The camera head of a toy drone shows two lenses, one above the other, but only the upper one is real. Design the lower one so that a buyer sees a matching pair.

Take the inside of the head's front wall as z = 0, with z pointing outward. The wall is 1.1 mm thick and has a 5.5 mm hole. A black trim plate outside it ends at z = 2.25 and has a hole of the same size. The real lens has a barrel of 5.4 mm that ends at z = 2.2, with a dished front and a small domed glass in the middle, all in dark grey-green.

The part is fitted from inside. Behind the wall there is 6.7 mm of depth, and 8.3 mm of width between two ribs. It carries no load, but a child's finger must not push it in. Quantity: 100,000 a year.

What counts here is the look from the front. The barrel repeats the real lens: 5.4 mm across and ending at z = 2.2, just below the trim. Its face is dished from 4 mm across down to 2.6, half a millimetre deep, with a low dome in the middle for the glass.

I mould it in polycarbonate, whose gloss passes for a lens without a separate glass. It is opaque, in the real lens's dark grey-green, for clear material would show the hollow behind the face.

Behind the wall a flange of 7 mm, 1.2 thick, gives a ring 0.75 wide beyond the hole. It sets the depth and takes the glue that resists a finger. It also fits between the ribs with 0.65 a side.

A solid plug would sink in the middle of the very face that is seen. So a blind hole of about 2.5 mm enters from the back and stops at z = 0.2, which leaves 1.5 to 1.8 mm under the dome.

The model, in build123d:

```python
"""Dummy lens."""

import math
from functools import cache
from build123d import *

WALL = 1.2
ARC = -1  # marks the middle point of an arc in an outline; a positive third number rounds that corner
LENS_D = 5.4
LENS_L = 2.2


def corners_of(points):
    """Each corner with the directions to its two neighbours, and its mark."""
    for before, here, after in zip(points[-1:] + points[:-1], points, points[1:] + points[:1]):
        corner = Vector(here[:2])
        yield corner, (Vector(before[:2]) - corner).normalized(), (Vector(after[:2]) - corner).normalized(), (*here, 0)[2]


def outline(points, plane=Plane.XY):
    nodes = []
    for corner, back, ahead, mark in corners_of(points):
        if mark > 0:
            half = math.radians(back.get_angle(ahead)) / 2
            run, sag = mark / math.tan(half), mark / math.sin(half) - mark
            nodes += [(corner + back * run, False), (corner + (back + ahead).normalized() * sag, True), (corner + ahead * run, False)]
        else:
            nodes.append((corner, mark == ARC))
    with BuildSketch(plane) as sketch:
        with BuildLine():
            for (start, on_arc), (middle, is_arc), (end, _) in zip(nodes, nodes[1:] + nodes[:1], nodes[2:] + nodes[:2]):
                if is_arc:
                    ThreePointArc(start, middle, end)
                elif not on_arc:
                    Line(start, middle)
        make_face()
    return sketch.sketch


def turned_part(profile):
    """A round part from its (radius, z) outline."""
    with BuildPart() as solid:
        revolve(outline(profile, Plane.XZ), Axis.Z)
    return solid.part


LENS_BARREL = [(LENS_D / 2, 0), (LENS_D / 2, LENS_L), (LENS_D / 2 - 0.7, LENS_L), (1.3, LENS_L - 0.5), (0.8, LENS_L - 0.3, ARC), (0.25, LENS_L - 0.2), (0, LENS_L - 0.2)]


@cache
def make_dummy_lens():
    return turned_part([(0, 0.2), (1.2, 0.2), (1.3, -WALL), (LENS_D / 2 + 0.8, -WALL), (LENS_D / 2 + 0.8, 0), *LENS_BARREL])


result = make_dummy_lens()
```
